- The padding of a round stool seat that a drummer sits on for hours.
- Datum: the underside of the seat board, which is 324 mm across and 15 mm thick, with its lower edge rounded to 3 mm. Four flat nuts stand 1.3 mm proud of its top, on a 100 mm circle.
- A 1 mm cloth cover is drawn tight over the padding and fixed under the board. It must lie smooth, and needs a rounded way round the board's edge.
- Finished seat: no more than 400 mm across and 120 mm above the datum.
- Sitter: up to 130 kg, often leaning forward, with the thighs over the edge. Neither the board nor its edge may be felt.
- The shape must come back after every gig.
- 20,000 a year.

Moulded urethane foam comes out in its final shape, with no cutting or glued layers, and springs back for years. I choose a firm grade of about 65 g a litre, so a heavy sitter doesn't sink through to the board; the roughly 9 litres weigh 0.6 kg.

Over the board the pad is 95 mm thick at the crown. The top rises 6 mm to its middle and rolls over with a 24 mm radius, which is easy on the thighs and lets the cloth lie smooth.

The pad is 356 mm across, so it stands 16 mm outside the board. This skirt runs down past the board's edge to 5 mm above its underside and curves inward there. The cloth follows it round, then spans the last 5 mm down to the board's lower edge, where the 3 mm radius spares it a sharp wooden corner.

The recess for the board also centres the pad for gluing. The mould parts at the widest line, and the side above leans in by one degree to release.

CAD program (CadQuery, mm):

```python
"""Cushion."""

from math import radians, sqrt, tan
import cadquery as cq

SEAT_D = 358
SEAT_H = 111
SEAT_CROWN = 6
SEAT_TOP_R = 25
SEAT_BOTTOM_R = 20
CLOTH_T = 1
BOARD_D = 324
BOARD_T = 15
FOAM_SKIRT_Z = 5


def lean(depth, draft):
    return abs(depth) * tan(radians(draft))


def pad(grow=0):
    """The upholstered shape, or one that lies so far outside it."""
    r, top = SEAT_D / 2 + grow, SEAT_H + grow
    bottom = -CLOTH_T - grow
    shoulder = (r - lean(SEAT_H, 1), top - SEAT_CROWN)
    # the crown is level at the axis
    crown_r = (shoulder[0] ** 2 + SEAT_CROWN**2) / (2 * SEAT_CROWN)
    x = shoulder[0] / 2
    crown = (x, top - crown_r + sqrt(crown_r**2 - x**2))
    return (
        cq.Workplane("XZ")
        .moveTo(0, bottom)
        .lineTo(r, bottom)
        .lineTo(*shoulder)
        .threePointArc(crown, (0, top))
        .close()
        .revolve(360, (0, 0, 0), (0, 1, 0))
        .edges("<Z")
        .fillet(SEAT_BOTTOM_R + grow)
        .edges(cq.selectors.NearestToPointSelector((0, 0, shoulder[1])))
        .fillet(SEAT_TOP_R + grow)
    )


below_skirt = cq.Workplane("XY").circle(SEAT_D).extrude(FOAM_SKIRT_Z)
board = cq.Workplane("XY").circle(BOARD_D / 2).extrude(BOARD_T)

cushion = pad(-CLOTH_T).cut(below_skirt).cut(board)

result = cushion
```
